Two upright cheeks carry the lift axle of a camera crane's boom. Both are to be the same piece, so 120 are needed a year.

All positions are from the lift axis, on the cheek's centreline unless given:
- Axle: 20 mm, must not turn in the cheek.
- Lift lock: M10 bolt, 130 mm down.
- Levelling rod's bolt: M10, 200 mm down.
- Spirit level: two M4 screws, 27 mm to each side, 301 mm down.
- Base: a ledge 345 mm down, 11.5 mm wide. M8 clamp screws pass 26 mm to each side, 332 mm down. The clamp grips up to 319 mm down.
- The slot between the base's rib and its outer clamp plate takes 12 mm.

Loads: 325 N down on each cheek. With the lock closed, one cheek may have to take a 117 N·m moment between axle and lock bolt.

Everything this cheek meets lies in one plane, so a flat plate does the job: 12 mm 6061, cut to outline, with the axle hole reamed to 20 mm. It is anodised black.

The neck is 50 mm wide with a round head, which leaves 15 mm of metal beside the axle. The worst section is at the lock bolt's 10.2 mm hole. If one cheek takes the whole moment, the stress there is 117,000/4,960 = 24 MPa, about a tenth of yield.

Lower down the plate widens to 74 mm, since the clamp screws stand 52 mm apart. Their 9 mm holes keep 6.5 mm to the edge. The step lies between the two M10 holes.

A threaded hole from the top of the head takes an M6 set screw that keeps the axle from turning. Every hole is symmetrical about the centreline, so one piece serves either side.

CAD program (CadQuery, mm):

```python
"""Yoke cheek."""

import cadquery as cq

PIVOT_Z = 1775  # floor to the lift axis
ROD_DROP = 200
CLEAR = {3: 3.4, 4: 4.5, 5: 5.5, 6: 6.6, 8: 9, 10: 11, 12: 13}
SWING_Z = 1348
RING_TOP = 76
YOKE_Z = SWING_Z + RING_TOP
CHEEK_T = 12
CHEEK_W = 74
CHEEK_NECK = 50
CHEEK_STEP = 158
YOKE_LEDGE = 6
CHEEK_SCREW_X = 26
CHEEK_SCREW_Z = 19
LEVEL_Z = 1474
LEVEL_PITCH = 54
LIFT_AXLE_D = 20
QUADRANT_R = 130


def make_yoke_cheek():
    """Lies flat, with up along +y; the lift axis is the z axis, and z = 0 is the middle of the thickness."""
    foot = YOKE_Z + YOKE_LEDGE - PIVOT_Z
    half = [(CHEEK_NECK / 2, 0), (CHEEK_NECK / 2, -CHEEK_STEP + 6), (CHEEK_W / 2, -CHEEK_STEP - 6), (CHEEK_W / 2, foot)]
    cheek = (
        cq.Workplane("XY")
        .polyline([(-x, y) for x, y in half] + half[::-1])
        .threePointArc((0, CHEEK_NECK / 2), (-CHEEK_NECK / 2, 0))
        .close()
        .extrude(CHEEK_T / 2, both=True)
        .edges("|Z")
        .edges(cq.selectors.BoxSelector((-CHEEK_W, -CHEEK_STEP - 10, -CHEEK_T), (CHEEK_W, -CHEEK_STEP + 10, CHEEK_T)))
        .fillet(8)
    )
    set_screw = cq.Workplane("XZ").circle(6 / 2).extrude(-CHEEK_NECK / 2)  # set screw for the axle
    return (
        cheek.cut(set_screw)
        .faces(">Z")
        .workplane(origin=(0, 0, 0))
        .tag("top")
        .hole(LIFT_AXLE_D)
        .workplaneFromTagged("top")
        .pushPoints([(0, -QUADRANT_R), (0, -ROD_DROP)])
        .hole(10.2)
        .workplaneFromTagged("top")
        .pushPoints([(x, YOKE_Z + CHEEK_SCREW_Z - PIVOT_Z) for x in (-CHEEK_SCREW_X, CHEEK_SCREW_X)])
        .hole(CLEAR[8])
        .workplaneFromTagged("top")
        .pushPoints([(x, LEVEL_Z - PIVOT_Z) for x in (-LEVEL_PITCH / 2, LEVEL_PITCH / 2)])
        .hole(4)
    )


result = make_yoke_cheek()
```
